We need the one-piece post and arm that carry a glass flask on a coffee stand, 50,000 a year; heights are from the table and distances from the post's axis. The foot starts at 2 mm, takes an M8 nut, and is keyed by a flat 3 mm from centre, on the right as one looks from the post to the flask, in a hole between 13 and 22 mm; a handle with a bore of 8.2 mm at its narrowest fills 22 to 158 mm, under a collar with 10 mm of M8 thread that must stop at the thread's end, and these are clamped with 3.1 kN. The flask's axis is 92 mm away, and at 200 mm height the arm carries two jaws on a vertical 3 mm rivet at 62.5 mm, between ears 5.3 mm apart, plus an M8 thumb nut working between 39 and 57 mm; it must end short of 68 mm, and 26 N presses down at the flask's axis.

Bending governs. At the post, 26 N × 92 mm on an M8 thread root gives 90 MPa, and the 3.1 kN clamp adds 85 MPa. Mild steel S235 yields at 235 MPa, so an 8 mm bar is enough, and both ends take M8 directly.

The bar is threaded while straight, then bent once at 16 mm radius, two diameters, clear of both threads. The post's thread ends at 168 mm, which stops the collar with its lower face at 158 mm.

The foot has a flat 22 mm long, so it covers the whole keyed hole. The arm's tip is milled to a tongue 5 mm thick, leaving 0.15 mm to each ear, with 3 mm radii where it meets the round bar. A 3.1 mm hole takes the rivet. The arm ends at 66.5 mm. Ends are chamfered 0.5 mm, and the rod is chromed because it stays in view.

The part in FreeCAD (millimetres):

```python
"""Rod."""

import math

import FreeCAD as App
import Part
from FreeCAD import Vector

POST_X, ARM_Z = 92, 200
ROD_D = 8
ROD_BEND = 16
ARM_TIP_X = 25.5
FOOT_Z, FLAT, FLAT_LENGTH = 2, 3, 22  # the flat keys the rod in the base's D-hole
EDGE = 0.5
PIVOT_X = 29.5
PIVOT_HOLE = 3.1
TONGUE_T = 5
EAR_R = 4
TONGUE_ROOT_R = 3
TONGUE_X = PIVOT_X + EAR_R + TONGUE_ROOT_R

foot = Vector(0, 0, FOOT_Z)
bend_start = Vector(0, 0, ARM_Z - ROD_BEND)
bend_mid = Vector(
    -ROD_BEND + ROD_BEND * math.cos(math.pi / 4),
    0,
    ARM_Z - ROD_BEND + ROD_BEND * math.sin(math.pi / 4),
)
bend_end = Vector(-ROD_BEND, 0, ARM_Z)
tip = Vector(ARM_TIP_X - POST_X, 0, ARM_Z)
path = Part.Wire(
    [
        Part.LineSegment(foot, bend_start).toShape(),
        Part.Arc(bend_start, bend_mid, bend_end).toShape(),
        Part.LineSegment(bend_end, tip).toShape(),
    ]
)
profile = Part.Wire(Part.Circle(foot, Vector(0, 0, 1), ROD_D / 2).toShape())
rod = path.makePipeShell([profile], True, False)
foot_face = min(rod.Faces, key=lambda f: f.CenterOfMass.z)
tip_face = min(rod.Faces, key=lambda f: f.CenterOfMass.x)
rod = rod.makeChamfer(EDGE, foot_face.Edges + tip_face.Edges)

flat = Part.makeBox(ROD_D, ROD_D, FLAT_LENGTH, Vector(-ROD_D / 2, FLAT, FOOT_Z))

# the tongue's flats
tongue_flats = []
for side in (1, -1):
    box = Part.makeBox(
        2 * ROD_D,
        2 * ROD_D,
        ROD_D,
        Vector(
            TONGUE_X - POST_X - 2 * ROD_D,
            -ROD_D,
            ARM_Z + side * (TONGUE_T + ROD_D) / 2 - ROD_D / 2,
        ),
    )
    y_edges = [e for e in box.Edges if e.BoundBox.YLength > ROD_D]
    tongue_flats.append(box.makeFillet(TONGUE_ROOT_R, y_edges))

pivot_hole = Part.makeCylinder(
    PIVOT_HOLE / 2, 2 * ROD_D, Vector(PIVOT_X - POST_X, 0, ARM_Z - ROD_D)
)

result = rod.cut(flat).cut(tongue_flats).cut(pivot_hole)
Part.show(result)
```
